Cover sheet for the flat face of a linear motor's winding, one on each side, bonded to the coils before resin is cast round them.

- Coils: a flat row 377.5 mm long, its face 3.0 mm from the winding's middle plane.
- Resin body: 382 mm long. Its thin part, which the sheet must face completely in height, is 56 mm high between two sloping shoulders.
- Magnets pass 4.95 mm from the middle plane, and the winding may wander 0.5 mm toward them. At least 0.5 mm of air must remain.
- Insulates a 340 V winding that reaches 120 °C.
- The coils lose heat through this sheet.
- 600 a year.

There is 4.95 − 3.0 − 0.5 − 0.5 = 0.95 mm for the sheet, and any thickness hinders the heat. I take 0.8 mm phenolic laminate, which insulates and gives the coils a flat face to be bonded to. With the winding fully off centre, 0.65 mm of air remains.

The shape is a plain rectangle, sawn from sheet with no special tooling. It must not be laser cut: that chars phenolic, and a charred edge can conduct across the 0.8 mm from the coils to the outer face. It is 56 mm high, to end exactly where the shoulders begin. At 378 mm long it covers the whole coil row and leaves 2 mm of resin beyond each end, so no laminate edge is exposed there. The sheet's temperature grade must be confirmed for 120 °C.

CAD program (FreeCAD, mm):

```python
"""Glass skin. Its face against the coils lies on z = 0, 3.0 mm from the winding's middle plane; x runs along the coil row, and z away from the coils."""

import FreeCAD as App
import Part
from FreeCAD import Vector

FORCER_L = 382
ACTIVE_H = 56
SKIN_T, SKIN_L = 0.8, FORCER_L - 4

skin = Part.makeBox(SKIN_L, ACTIVE_H, SKIN_T, Vector(-SKIN_L / 2, -ACTIVE_H / 2, 0))

result = skin
Part.show(result)
```
